- Job: passes a small motor's torque to the rotor gear of a toy drone.
- Datum: the motor's front face, z along its shaft.
- Motor shaft: smooth steel, 1 mm, ending at z 5. No flat and no knurl.
- Mating gear: 34 teeth, module 0.3, pressure angle 20°, profile shift −0.3, teeth 0.72 mm deep and thinned by 0.06 mm, nylon, from z 2.1 to 4.1; axis 6.75 mm away. Centres may be 0.1 mm short.
- Fitted to the motor first, then passed through a 4.5 mm hole in a deck whose top is at z 1.
- Torque up to 1.5 mN m when the rotor is blocked; about 37,000 rpm at full throttle.
- Runs without grease, in some dust.
- 400,000 a year.

With 34 teeth opposite and 6.75 mm between axes, module 0.3 leaves 11 teeth. A profile shift of +0.3 matches the gear's −0.3 and thickens these small teeth at the root. The tip circle is 4.08 mm, which passes the 4.5 mm hole.

Acetal runs dry against nylon and moulds accurately at this size. The teeth are 0.03 mm thin and the gear's 0.06 mm, which makes 0.09 mm of backlash. Centres 0.1 mm short take up 2 × 0.1 mm × tan 20° = 0.07 mm of it, and the roots leave 0.12 mm at the opposing tips, so slightly short centres don't jam.

The smooth shaft means that the press fit carries all the torque. The bore is 0.95 ±0.03 mm, giving 0.02 to 0.08 mm of grip, and it has to be gauged. The need is 1.5 mN m / 0.5 mm = 3 N of friction. Creep at the tight end needs a test.

The length is 3.6 mm. That gives the fit more grip than the 2 mm gear face needs, and it covers the gear on both sides. A bevel leads the shaft in.

CAD program (CadQuery, mm):

```python
"""Pinion; z = 0 is its lower end, 1.4 mm above the motor's front face."""

import math
import cadquery as cq

MODULE = 0.3
PINION_TEETH = 11
PRESSURE_ANGLE, SHIFT, TOOTH_DEPTH = 20, 0.3, 2.4 * MODULE
PINION_THINNING = 0.03
PINION_W, PINION_BORE, PINION_LEAD = 3.6, 0.95, 0.25  # the motor's shaft is smooth, so this fit alone carries the torque


def polar(r, degrees):
    return r * math.cos(math.radians(degrees)), r * math.sin(math.radians(degrees))


def tip_diameter(teeth, shift):
    return MODULE * (teeth + 2 + 2 * shift)


def toothed(teeth, shift, thinning):
    """The outline of an involute spur wheel with a tooth on +x."""
    angle = math.radians(PRESSURE_ANGLE)
    pitch, tip = MODULE * teeth / 2, tip_diameter(teeth, shift) / 2
    base, root = pitch * math.cos(angle), tip - TOOTH_DEPTH
    involute = lambda a: math.tan(a) - a
    thick = MODULE * (math.pi / 2 + 2 * shift * math.tan(angle)) - thinning
    half = lambda r: math.degrees(thick / (2 * pitch) + involute(angle) - involute(math.acos(min(base / r, 1))))
    radii = [max(base, root) + (tip - max(base, root)) * f for f in (0, 0.15, 0.4, 0.7, 1)]
    outline = cq.Workplane("XY").moveTo(*polar(root, -half(root)))
    for k in range(teeth):
        at = 360 * k / teeth
        if root < base:
            outline = outline.lineTo(*polar(base, at - half(base)))
        outline = outline.spline([polar(r, at - half(r)) for r in radii[1:]], includeCurrent=True)
        outline = outline.threePointArc(polar(tip, at), polar(tip, at + half(tip)))
        outline = outline.spline([polar(r, at + half(r)) for r in radii[-2::-1]], includeCurrent=True)
        if root < base:
            outline = outline.lineTo(*polar(root, at + half(root)))
        outline = outline.threePointArc(polar(root, at + 180 / teeth), polar(root, at + 360 / teeth - half(root)))
    return outline.close()


pinion = (
    toothed(PINION_TEETH, SHIFT, PINION_THINNING)
    .extrude(PINION_W)
    .faces("<Z")
    .workplane(origin=(0, 0, 0))
    .cskHole(PINION_BORE, PINION_BORE + 2 * PINION_LEAD, 90)
)

result = pinion
```
